The antenna at a drone's tail gets hit in most crashes. Its mount should give way and spring back, and it should shield the antenna's root from the sides.

Datum: midpoint between two round tail posts at floor level, Y forward, Z up. The posts are 5 mm across at X ±12.3. The mount may use them up to Z 18.5, where another piece takes over and holds it down. The roof's underside is at Z 22 and its tail tips reach Y -8.3; the antenna has to come out behind them, leaning back 40° from upright.

The antenna weighs 3 g and has a 3.8 mm stem. Two 1 mm leads leave the stem's foot and run forward to a transmitter whose rear face is at Y +4.15. The antenna must push in by hand after the leads are connected. We build 3,000 drones a year.

Bending without breaking calls for a rubbery material, so the mount is moulded in TPU. Two sleeves slide over the posts. They run free except for a ring 2 mm long that is 0.2 mm under the post's diameter: enough to stop rattle, short enough to push on by hand.

An arch joins the sleeves and carries the socket behind the roof's tail. A low cross bar ties their feet. Two splayed cheeks, 4.8 mm thick, flank the socket and take side blows.

The socket's bore is about 3.4 mm at the mouth for the 3.8 mm stem and grips it 11.5 mm deep. A 1.3 mm slit along its forward side passes the leads but not the stem, so the antenna can go in with its leads connected.

The 40° lean has a price: the bore does not lie along the mould's draw, so a loose core forms it and is pulled out of each piece by hand.

The part in CadQuery (millimetres):

```python
"""Antenna mount. The brief's datum lies at (0, -70, 10.5) here; the axes point the same way. Two sleeves carry an arch with the antenna's socket, and two cheeks that guard it."""

import math
import cadquery as cq

ARM_T = 5.5
PLATE_T = 2.5
REAR_BAY = 22  # from the floor to the roof's underside
ARM_Z = PLATE_T
UPPER_Z = ARM_Z + ARM_T
DECK_Z = UPPER_Z + PLATE_T
TOP_Z = DECK_Z + REAR_BAY
DRAFT = 1
CORE_DRAFT = 0.5  # in bores and on faces that grip
SHUT_OFF = 3  # on faces that run on to where a mould shuts steel on steel
LEAD_IN = 0.4
SQUEEZE = 0.2  # of a TPU seat, on each side
TAIL_POST = (12.3, -70)
POST_D = 5
UNIT_H = 14.5
BOSS_H = 4
EYE_Z = BOSS_H + UNIT_H  # height above the floor where the sleeves end, under the piece that holds them down
LEAN = 40
SOCKET_TOP = (-90.1, 34.3)  # y and z of the socket's mouth
SOCKET_W, SOCKET_END_Y, SOCKET_BLEND = 10.8, -92.3, 0.8
SOCKET_L, SOCKET_STEP = 8, 0.5  # it stands out of the arch by these, along its axis and on its aft face
SOCKET_GRIP = 11.5
STEM_D = 3.8
SLEEVE_R, SLEEVE_END_Y = 4, -75.6
ARCH_H = 20
GRIP_RING, GRIP_RING_L = 0.1, 2  # the only part of a sleeve that is tight on its standoff
BAR_Y, BAR_W, BAR_H, BAR_BLEND = -73.1, 2.9, 5, 1.2
ARCH = [(0, -89, 0), (7.3, -89, 2.5), (11.4, -79.5, 0), (11.4, -74.5, 0), (0, -74.5, 0)]
ARCH_OPENING = [(0, -83.2, 0), (6.2, -83.2, 1.5), (9.3, -78.3, 3), (8.8, -74, 0), (0, -74, 0)]
BAND_Y, BAND_Z, SLIT_W = -80.7, 26.5, 1.3  # the slit lets the antenna's leads through, but not its stem
CHEEK_T, CHEEK_L, CHEEK_R, CHEEK_SPLAY, CHEEK_Z = 4.8, 17.8, 4.2, 7, 25
CHEEK_POCKET = ((12.7, -77), (13, -82), 1.8)  # cored from above: ends, width
CHEEK_FLOOR_Z, CHEEK_FLOOR_RISE = 14, 38  # the pocket's floor follows the cheek's underside
WEB = [(13.6, -89.2, 0), (11, -89, 2), (7.4, -85.4, 0), (10.4, -79.5, 0), (13.6, -79.5, 0)]
WEB_T = 3.6


def contour(corners, workplane, inset=0):
    """An outline inside the corners, each rounded by its radius, with its sides moved inward by the inset."""
    points = [cq.Vector(x, y) for x, y, _ in corners]
    if sum(a.cross(b).z for a, b in zip(points, points[1:] + points[:1])) < 0:
        return contour(corners[::-1], workplane, inset)
    ends = []
    for before, corner, after, (*_, radius) in zip(points[-1:] + points, points, points[1:] + points[:1], corners):
        come, go = (corner - before).normalized(), (after - corner).normalized()
        turn = come.getAngle(go)
        corner = corner + (go - come) * (inset / math.sin(turn))
        reach = (radius - inset) * math.tan(turn / 2) if radius else 0
        ends.append((corner - come * reach, corner + go * reach, radius))
    outline = workplane.moveTo(ends[-1][1].x, ends[-1][1].y)
    for start, end, radius in ends:
        outline = outline.lineTo(start.x, start.y)
        if radius:
            outline = outline.tangentArcPoint(end.toTuple(), relative=False)
    return outline.close()


def lean(height, angle=DRAFT):
    return height * math.tan(math.radians(angle))


def drafted(corners, start, end, angle=DRAFT):
    """The contour drawn out along Z from one height to another, narrowing as it goes."""
    first = contour(corners, cq.Workplane("XY", origin=(0, 0, start)))
    last = contour(corners, cq.Workplane("XY", origin=(0, 0, end)), lean(abs(end - start), angle))
    return cq.Workplane(obj=cq.Solid.makeLoft([first.val(), last.val()], True))


def mirrored(corners):
    return [(-x, y, radius) for x, y, radius in reversed(corners)]


def across(half):
    """The whole of an outline that is symmetric about the centreline."""
    return [c for c in half if c[0] or c[2]] + [c for c in mirrored(half) if c[0]]


def polar(radius, angle):
    return radius * math.cos(math.radians(angle)), radius * math.sin(math.radians(angle))


ANTENNA_AT = cq.Plane(origin=(0, *SOCKET_TOP), xDir=(1, 0, 0), normal=(0, *polar(1, 90 + LEAN)))
SOCKET_SECTION = cq.Plane(origin=(0, *SOCKET_TOP), xDir=(1, 0, 0), normal=ANTENNA_AT.yDir * -1)
CHEEK_AT = cq.Plane(origin=(*TAIL_POST, 0), xDir=(*polar(1, CHEEK_SPLAY - 90), 0), normal=(*polar(1, CHEEK_SPLAY + 180), 0))
SLEEVE_TOP = DECK_Z + EYE_Z


def waisted(corners, low, high):
    """The contour drawn out from the antenna mount's parting to both heights, narrowing each way."""
    return drafted(corners, CHEEK_Z, low).union(drafted(corners, CHEEK_Z, high))


def space_beyond(plane, offset=0):
    """All that lies on the side that the plane faces."""
    return cq.Workplane(plane).workplane(offset=offset).rect(200, 200).extrude(100)


def antenna_seat(beyond=LEAD_IN):
    """The bore that grips the antenna's stem, with a lead-in at its mouth, slit along its forward side."""
    radius, depth = STEM_D / 2 - SQUEEZE, SOCKET_GRIP + STEM_D
    bore = (
        cq.Workplane(SOCKET_SECTION)
        .polyline([(0, -depth), (radius - lean(depth, CORE_DRAFT), -depth), (radius, -LEAD_IN), (radius + LEAD_IN, 0),
                   (radius + LEAD_IN, beyond), (0, beyond)])
        .close()
        .revolve(360, (0, 0), (0, 1))
    )
    foot, mouth = SLIT_W / 2 - lean(depth / 2, CORE_DRAFT), SLIT_W / 2 + lean(depth / 2 + beyond, CORE_DRAFT)
    slit = (
        cq.Workplane(SOCKET_SECTION)
        .polyline([(-foot, -depth), (foot, -depth), (mouth, beyond), (-mouth, beyond)])
        .close()
        .extrude(-SOCKET_W)
    )
    return bore.union(slit)


def sleeve_bore():
    """Slides freely on a standoff, but for one short ring."""
    radius, half = POST_D / 2, GRIP_RING_L / 2
    low, high = radius + lean(CHEEK_Z - DECK_Z, CORE_DRAFT), radius + lean(SLEEVE_TOP - CHEEK_Z, CORE_DRAFT)
    return (
        cq.Workplane("XZ")
        .polyline([(0, DECK_Z), (low + LEAD_IN, DECK_Z), (low, DECK_Z + LEAD_IN), (radius, CHEEK_Z - half - LEAD_IN),
                   (radius - GRIP_RING, CHEEK_Z - half), (radius - GRIP_RING, CHEEK_Z + half), (radius, CHEEK_Z + half + LEAD_IN),
                   (high, SLEEVE_TOP), (0, SLEEVE_TOP)])
        .close()
        .revolve(360, (0, 0), (0, 1))
    )


def arch_opening():
    """Under the arch and the band that carries the socket."""
    return drafted(across(ARCH_OPENING), BAND_Z, DECK_Z, -DRAFT)


def band_opening():
    """Ahead of the band, up through the arch."""
    (x0, y0, _), (x1, y1, _) = ARCH_OPENING[1:3]
    band_x = x0 + (x1 - x0) * (BAND_Y - y0) / (y1 - y0)
    return drafted(across([(band_x, BAND_Y, 0), *ARCH_OPENING[2:]]), BAND_Z, BAND_Z + ARCH_H, -DRAFT)


def bar_notch():
    """Between the sleeves, above the cross bar."""
    length, height = 2 * (TAIL_POST[0] - SLEEVE_R - LEAD_IN), ARCH_H - BAR_H
    return (
        cq.Workplane("XY", origin=(0, BAR_Y, DECK_Z + BAR_H))
        .rect(length, BAR_W)
        .workplane(offset=height)
        .rect(length + 2 * lean(height, CORE_DRAFT), BAR_W + 2 * lean(height, SHUT_OFF))
        .loft(ruled=True)
    )


def cheek_pocket():
    start, end, width = CHEEK_POCKET
    run, rise = end[0] - start[0], end[1] - start[1]
    length, angle = math.hypot(run, rise), math.degrees(math.atan2(rise, run))
    top_width = width + 2 * lean(REAR_BAY, CORE_DRAFT)
    floor = cq.Plane(origin=(*start, CHEEK_FLOOR_Z), xDir=(1, 0, 0), normal=(0, *polar(1, 90 - CHEEK_FLOOR_RISE)))
    return (
        cq.Workplane("XY", origin=(start[0] + run / 2, start[1] + rise / 2, DECK_Z))
        .slot2D(length + width, width, angle)
        .workplane(offset=REAR_BAY)
        .slot2D(length + top_width, top_width, angle)
        .loft(ruled=True)
        .intersect(space_beyond(floor))
    )


x, y = TAIL_POST

socket = (
    cq.Workplane(SOCKET_SECTION)
    .center(0, -SOCKET_GRIP / 2)
    .rect(2 * SOCKET_W, SOCKET_GRIP)
    .extrude(SOCKET_W / 2, both=True)
    .intersect(waisted(across([(0, SOCKET_END_Y, 0), (SOCKET_W / 2, SOCKET_END_Y, 1.5), (SOCKET_W / 2, y, 0), (0, y, 0)]),
                       DECK_Z, TOP_Z + SOCKET_W))
)
socket = (
    socket.faces(cq.selectors.DirectionMinMaxSelector(ANTENNA_AT.yDir, False))
    .edges("not <Z")
    .fillet(SOCKET_BLEND)
)

(low_x, low_y), (mid_x, mid_y) = polar(CHEEK_R, -55), polar(CHEEK_R, 17.5)
cheek_plan = [(-CHEEK_T / 2, -2 * CHEEK_L, 0), (CHEEK_T / 2, -2 * CHEEK_L, 0),
              (CHEEK_T / 2, 2 * CHEEK_L, 0), (-CHEEK_T / 2, 2 * CHEEK_L, 0)]
cheek = (
    cq.Workplane(CHEEK_AT)
    .moveTo(CHEEK_L, CHEEK_Z + CHEEK_R)
    .lineTo(0, SLEEVE_TOP - 2 * LEAD_IN)
    .lineTo(0, DECK_Z)
    .lineTo(y - SLEEVE_END_Y + 0.5, DECK_Z)
    .lineTo(CHEEK_L + low_x, CHEEK_Z + low_y)
    .threePointArc((CHEEK_L + mid_x, CHEEK_Z + mid_y), (CHEEK_L, CHEEK_Z + CHEEK_R))
    .close()
    .extrude(CHEEK_T, both=True)
    .intersect(waisted(cheek_plan, DECK_Z, TOP_Z).rotate((0, 0, 0), (0, 0, 1), CHEEK_SPLAY).translate((x, y, 0)))
)

side = (
    waisted([(x - SLEEVE_R, y + SLEEVE_R, SLEEVE_R / 2), (x - SLEEVE_R, SLEEVE_END_Y, 0.8),
             (x + SLEEVE_R, SLEEVE_END_Y, 2.5), (x + SLEEVE_R, y + SLEEVE_R, SLEEVE_R)], DECK_Z, SLEEVE_TOP)
    .faces(">Z")
    .edges()
    .chamfer(LEAD_IN)
    .union(cheek)
    .union(waisted(WEB, CHEEK_Z - WEB_T / 2, CHEEK_Z + WEB_T / 2))
    .cut(cheek_pocket())
)

bar = (
    contour(across([(BAR_W / 2 - lean(BAR_H), DECK_Z, BAR_BLEND), (BAR_W / 2, DECK_Z + BAR_H, 0),
                    (BAR_W / 2 + lean(CHEEK_Z - DECK_Z - BAR_H, SHUT_OFF), CHEEK_Z, 0)]),
            cq.Workplane("YZ", origin=(0, BAR_Y, 0)))
    .extrude(x, both=True)
    .cut(bar_notch())
)

part = (
    waisted(across(ARCH), DECK_Z, DECK_Z + ARCH_H)
    .cut(space_beyond(SOCKET_SECTION, SOCKET_W / 2 - SOCKET_STEP))
    .cut(space_beyond(ANTENNA_AT, -SOCKET_L))
    .union(socket)
    .cut(arch_opening())
    .cut(band_opening())
    .union(side)
    .union(side.mirror("YZ"))
    .union(bar)
    .cut(sleeve_bore().translate((x, y, 0)))
    .cut(sleeve_bore().translate((-x, y, 0)))
    .cut(antenna_seat())
)

result = part
```
